The electronics of a sewer crawler sit in a bay that opens through the underside of its aluminium hull, and this part closes that opening. Measured from the middle of the bay's front edge, the opening is 92 mm wide and 482 mm long with 11 mm corner radii; the hull's flat underside is 144 mm wide and runs from 16 mm ahead of that edge to 500 mm behind it, and may be tapped 10 mm deep outside the opening, clear of the side covers' M4 screw holes and 6 mm dowel holes. These enter up to 10 mm from either side, 7.5 mm above the underside: the screws 59, 129, 199, 269 and 339 mm behind that edge, the dowels 24 and 374 mm. Inside is dry gas at 0.5 bar, limited by a relief valve at 1.5 bar; outside are sewage and debris that the crawler drives over, so nothing may catch, and the workshop must be able to open and reseal the bay. 100 are needed a year.

The plate must stay tight at 1.5 bar and slide over debris. It is milled from 6061-T6 and anodised: 144 × 514 × 8 mm, with a 3 mm chamfer round the outer edge at the sides and the tail. It stands 8 mm below the hull, and at the front such a chamfer would leave 5 mm upright, on which debris could catch. The front edge therefore has a bevel of 7 mm at 45° instead, which leaves 1 mm upright and ends 1.4 mm short of the countersinks.

A 2 mm O-ring cord lies in a groove 2.8 wide and 1.55 deep, centred 4.5 mm outside the opening, which squeezes it by 0.45 mm. With the groove in the plate, the hull's face stays plain.

Sixteen countersunk M5 screws stand outside the seal, in two rows 124 mm apart at 70 mm pitch, with their heads flush. The gas pushes on 101 × 491 mm with 7.4 kN, or 465 N a screw. Between the rows the plate sees about 26 MPa, so 8 mm is chosen for stiffness at the seal and to sink the screw heads, not for strength.

The model, in CadQuery:

```python
"""Belly plate.

The origin lies 14 mm behind the middle of the bay's front edge, in the face that bears on the hull; y points to the tail, and z down, away from the hull.
"""

import cadquery as cq

SIDES = (1, -1)
CLEAR = {1.6: 1.8, 2: 2.4, 2.5: 2.9, 3: 3.4, 4: 4.5, 5: 5.5, 6: 6.6}
HULL_X = 72
TAIL = 486
BAY_X = 46
BAY_FRONT = -14
BAY_REAR = 468
BAY_CORNER = 11
CORD_GROOVE_W = 2.8
CORD_GROOVE_DEPTH = 1.55
BELLY_CORD_OFFSET = 4.5
BELLY_T, BELLY_FRONT, BELLY_BEVEL = 8, -28, 7
BELLY_SCREWS = [(s * 62, -14 + 70 * k) for k in range(8) for s in SIDES]


def belly_cord(more=0):
    grow = BELLY_CORD_OFFSET + more
    return (
        cq.Workplane("XY", origin=(0, (BAY_FRONT + BAY_REAR) / 2, 0))
        .rect(2 * (BAY_X + grow), BAY_REAR - BAY_FRONT + 2 * grow)
        .extrude(CORD_GROOVE_DEPTH)
        .edges("|Z")
        .fillet(BAY_CORNER + grow)
    )


plate = (
    cq.Workplane("XY", origin=(0, (BELLY_FRONT + TAIL) / 2, 0))
    .box(2 * HULL_X, TAIL - BELLY_FRONT, BELLY_T, centered=(True, True, False))
    .edges("|Z")
    .fillet(6)
    .faces(">Z")
    .edges()
    .chamfer(3)
)

# The front edge's bevel, which rides up over debris
bevel = (
    cq.Workplane("YZ")
    .polyline(
        [
            (BELLY_FRONT - 1, BELLY_T - BELLY_BEVEL - 1),
            (BELLY_FRONT + BELLY_BEVEL + 1, BELLY_T + 1),
            (BELLY_FRONT - 1, BELLY_T + 1),
        ]
    )
    .close()
    .extrude(HULL_X + 1, both=True)
)
plate = plate.cut(bevel)

cord_groove = belly_cord(CORD_GROOVE_W / 2).cut(belly_cord(-CORD_GROOVE_W / 2))
plate = plate.cut(cord_groove)

# Clearance holes for ISO 10642 screws
plate = (
    plate.faces(">Z")
    .workplane(origin=(0, 0, BELLY_T))
    .pushPoints(BELLY_SCREWS)
    .cskHole(CLEAR[5], 2.24 * 5, 90)
)

result = plate
```
